Positions run forward from the taper's gauge line.
- Job: hold a 50 mm boring head in a machining centre's spindle.
- Spindle: 7:24 taper, 44.45 mm at the gauge line, 65.4 long behind it. Flange 63 across, 2 to 27; 60 degree gripper groove at 16.6, 10 wide, 5 deep. Two drive slots 16.1 wide, floors 22.6 from the axis.
- Pull stud: 17 mm pilot, 9 long, then M16 thread ending 32 from the taper's small end. It pulls up to 12 kN.
- Head: its 50 mm shoulder seats at 75. Its pilot is 27.985 across, 28 long. An 8 × 40 dowel crosses the pilot 8 behind the shoulder and drives the head.
- An M10 × 1 screw, 13 long, locks the pilot from the side, 14 behind the shoulder, square to the dowel. Its tip goes 4.5 deep into a cone seat in the pilot.
- From 30 forward it enters 52 mm holes.
- Torque 105 Nm; flood coolant.
- 1,500 a year.

The taper, socket and dowel slots wear or take line contact, while the neck must survive shocks. I choose 20MnCr5, turned from bar, case-hardened and ground, with the threads kept soft.

The neck is 50 mm, 1 mm a side inside the smallest hole. The socket is 28 mm, leaving an 11 mm wall, enough for the lock screw's thread with its top below the surface. It is 30 deep, so the 28 mm pilot stops on its shoulder and not on the floor.

Two slots in the socket wall take the dowel's ends. They are 8.2 wide and 44 over both, which leaves 3 mm of neck outside them. At 13 deep they clear the dowel by 1 mm.

Grinding wheels need somewhere to run out, so there are 0.4 mm reliefs at the socket floor, the stud pilot's floor and behind the flange. The stud thread's 14 mm core runs through to the socket.

CAD program (CadQuery, mm):

```python
"""Shank."""

from math import radians, tan
import cadquery as cq

GAUGE_D, TAPER, TAPER_L = 44.45, 7 / 24, 65.4
FLANGE_D, FLANGE_BACK, FLANGE_FRONT = 63, 2, 27
VEE_Z, VEE_W, VEE_ROOT_D, VEE_ANGLE = 16.6, 10, 53, 60
DRIVE_W, DRIVE_FLOOR, DRIVE_END = 16.1, 22.6, 23.5
STUD_D, STUD_PITCH, STUD_DEPTH = 16, 2, 32  # BT40 stud seat, M16
STUD_PILOT_D, STUD_PILOT_L = 17, 9  # the thread's core runs on into the socket
BODY_D, NECK_END, NECK_CONE, NECK_STEP = 50, 75, 3, 0.15  # the step is where the grinding ends
BREAK, ROOT_R = 0.5, 0.5
SOCKET_D = 28
SOCKET_L = 30
LEAD = 1
RELIEF_W, RELIEF_DEPTH, RELIEF_RAMP, RELIEF_R = 2.5, 0.4, 0.7, 0.8  # grinding reliefs
CROSS_SLOT_W, CROSS_SLOT_L, CROSS_SLOT_DEPTH, CROSS_SLOT_R = 8.2, 44, 13, 2.5  # takes both ends of the head's dowel
LOCK_D = 10
LOCK_AT = 14
LOCK_MOUTH = 11
HALVES = (0, 180)


def taper_r(z):
    return (GAUGE_D + TAPER * z) / 2


def vee_half(r):
    """Half the gripper groove's width at radius r."""
    return VEE_W / 2 - (FLANGE_D / 2 - r) * tan(radians(VEE_ANGLE / 2))


def milled_slot(length, width, corner=None):
    """The room of a slot along X, with round ends or corners, its floor on z = 0 and rounded roots."""
    if corner:
        slot = cq.Workplane("XY").rect(length, width).extrude(BODY_D / 2).edges("|Z").fillet(corner)
    else:
        slot = cq.Workplane("XY").slot2D(length, width).extrude(BODY_D / 2)
    return slot.faces("<Z").edges().fillet(ROOT_R)


def shank_outline():
    """Radius and Z, from the taper's end to the neck's face."""
    flange, root, neck, relief = FLANGE_D / 2, VEE_ROOT_D / 2, BODY_D / 2, GAUGE_D / 2 - RELIEF_DEPTH
    root_half = vee_half(root)
    return [
        (taper_r(-TAPER_L) - BREAK, -TAPER_L), (taper_r(BREAK - TAPER_L), BREAK - TAPER_L), (taper_r(0), 0),
        (relief, RELIEF_RAMP), (relief, FLANGE_BACK),
        (flange - BREAK, FLANGE_BACK), (flange, FLANGE_BACK + BREAK),
        (flange, VEE_Z - VEE_W / 2), (root, VEE_Z - root_half), (root, VEE_Z + root_half), (flange, VEE_Z + VEE_W / 2),
        (flange, FLANGE_FRONT - BREAK), (flange - BREAK, FLANGE_FRONT), (neck + NECK_STEP + NECK_CONE, FLANGE_FRONT),
        (neck + NECK_STEP, FLANGE_FRONT + NECK_CONE), (neck, FLANGE_FRONT + NECK_CONE),
        (neck, NECK_END - BREAK), (neck - BREAK, NECK_END),
    ]


socket, floor, core = SOCKET_D / 2, NECK_END - SOCKET_L, (STUD_D - STUD_PITCH) / 2
stud, stud_floor = STUD_PILOT_D / 2, STUD_PILOT_L - TAPER_L
drive_slot, cross_slot = milled_slot(2 * DRIVE_END, DRIVE_W), milled_slot(CROSS_SLOT_L, CROSS_SLOT_W, CROSS_SLOT_R)

outline = [
    *shank_outline(),
    (socket + LEAD, NECK_END), (socket, NECK_END - LEAD), (socket, floor + RELIEF_W),
    (socket + RELIEF_DEPTH, floor + RELIEF_W - RELIEF_RAMP), (socket + RELIEF_DEPTH, floor), (core, floor),
    (core, STUD_DEPTH - TAPER_L), (STUD_D / 2, STUD_DEPTH - TAPER_L), (STUD_D / 2, stud_floor),
    (stud + RELIEF_DEPTH, stud_floor), (stud + RELIEF_DEPTH, stud_floor - RELIEF_W + RELIEF_RAMP),
    (stud, stud_floor - RELIEF_W), (stud, BREAK - TAPER_L), (stud + BREAK, -TAPER_L),
]
section = cq.Sketch().polygon([*outline, outline[0]])
for root in ((GAUGE_D / 2, FLANGE_BACK), (socket, floor), (stud + RELIEF_DEPTH, stud_floor)):
    section = section.reset().vertices(cq.selectors.NearestToPointSelector((*root, 0))).fillet(RELIEF_R)
section.reset()

shank = cq.Workplane("XZ").placeSketch(section).revolve(360, (0, 0, 0), (0, 1, 0))
drive_slot = drive_slot.rotate((0, 0, 0), (0, 1, 0), 90).translate((DRIVE_FLOOR, 0, 0))
for turn in HALVES:
    shank = shank.cut(drive_slot.rotate((0, 0, 0), (0, 0, 1), turn))
shank = shank.cut(cross_slot.translate((0, 0, NECK_END - CROSS_SLOT_DEPTH)))
shank = (
    shank.copyWorkplane(cq.Workplane("ZX", origin=(0, BODY_D / 2, NECK_END - LOCK_AT)))
    .cskHole(LOCK_D, LOCK_MOUTH, 90, depth=BODY_D / 2)
)

result = shank
```
